A ball screw's bearing pair sits in a bracket, open at the bottom. The part wanted here holds the pair in. The datum is the bracket's underside, on the screw's axis.

- The outer ring, 8 mm outside, stands 0.1 mm below the datum. It must be clamped.
- The inner ring, 5.5 mm outside, turns and must stay free.
- A nut turns with the screw: a 4.3 mm nose up to the bearing, then a body 8.5 mm across that starts 2.4 mm below the datum.
- The bracket offers two M2 threads, 6.5 mm either side of the axis. Their screw heads are 3.8 mm across.
- The screw pushes down with up to 170 N.
- Yearly need: 30.

There is only 2.3 mm between the bearing and the turning nut, so the cap is a flat plate 2 mm thick, which leaves 0.3 mm of running room.

Its 6.6 mm hole clears the inner ring and bears on the outer ring from 6.6 to 8 mm. Because the ring stands 0.1 mm proud, the screws clamp the bearing before the plate can touch the bracket.

The outline is a 10.6 mm hub with a rounded ear of 2.5 mm radius at each screw. The weakest section is beside the hole, 4 mm wide in all. With 85 N at each screw the bending moment is about 355 N mm, so the stress is 355 / 2.67 = 133 MPa. Tightening the screws adds to that, so I choose 7075 over a softer alloy. It yields at about 500 MPa, and an M2 screw tightened as usual pulls 500 N or more, which by the same sum is about 780 MPa. So these screws get only 0.06 N m, with threadlocker: about 150 N each, which is more than the 85 N and brings the stress to 235 + 133 = 368 MPa.

Holes and outline are milled in one set-up, and the cap is anodised.

The model, in FreeCAD:

```python
"""Bearing cap. Z = 0 is the face on the outer ring, 0.1 mm below the bracket's underside; Z points down, toward the screw heads."""

import FreeCAD as App
import Part
from FreeCAD import Vector
from math import acos, atan2, cos, degrees, hypot, radians, sin

SIDES = (1, -1)
CLEARANCE = {2: 2.2, 2.5: 2.7, 3: 3.4, 4: 4.5, 6: 6.6}
LIP_D = 6.6
CAP_THICK = 2
CAP_HUB = 5.3
CAP_EYE = 2.5
CAP_SCREW_R = 6.5


def turned(point, angle):
    a = radians(angle)
    return Vector(point[0] * cos(a) - point[1] * sin(a), point[0] * sin(a) + point[1] * cos(a), 0)


CAP_HOLES = [Vector(s * CAP_SCREW_R, 0, 0) for s in SIDES]


def round_eyes(eyes):
    """The outline that a band takes round circles, given anticlockwise as (centre, radius)."""
    tangents = []
    for (a, ra), (b, rb) in zip(eyes, eyes[1:] + eyes[:1]):
        way = degrees(atan2(b[1] - a[1], b[0] - a[0]) - acos((ra - rb) / hypot(b[0] - a[0], b[1] - a[1])))
        tangents.append((Vector(a[0], a[1], 0) + turned((ra, 0), way), Vector(b[0], b[1], 0) + turned((rb, 0), way), way))
    edges = []
    for (start, end, way), (following, _, next_way), (b, rb) in zip(
        tangents, tangents[1:] + tangents[:1], eyes[1:] + eyes[:1]
    ):
        middle = Vector(b[0], b[1], 0) + turned((rb, 0), way + (next_way - way) % 360 / 2)
        edges.append(Part.LineSegment(start, end).toShape())
        edges.append(Part.Arc(end, middle, following).toShape())
    return Part.Face(Part.Wire(edges))


hub = ((0, 0), CAP_HUB)
outline = round_eyes([((-CAP_SCREW_R, 0), CAP_EYE), hub, ((CAP_SCREW_R, 0), CAP_EYE), hub])
cap = outline.extrude(Vector(0, 0, CAP_THICK))
cap = cap.cut(Part.makeCylinder(LIP_D / 2, CAP_THICK))
for hole in CAP_HOLES:
    cap = cap.cut(Part.makeCylinder(CLEARANCE[2] / 2, CAP_THICK, hole))

result = cap
Part.show(result)
```
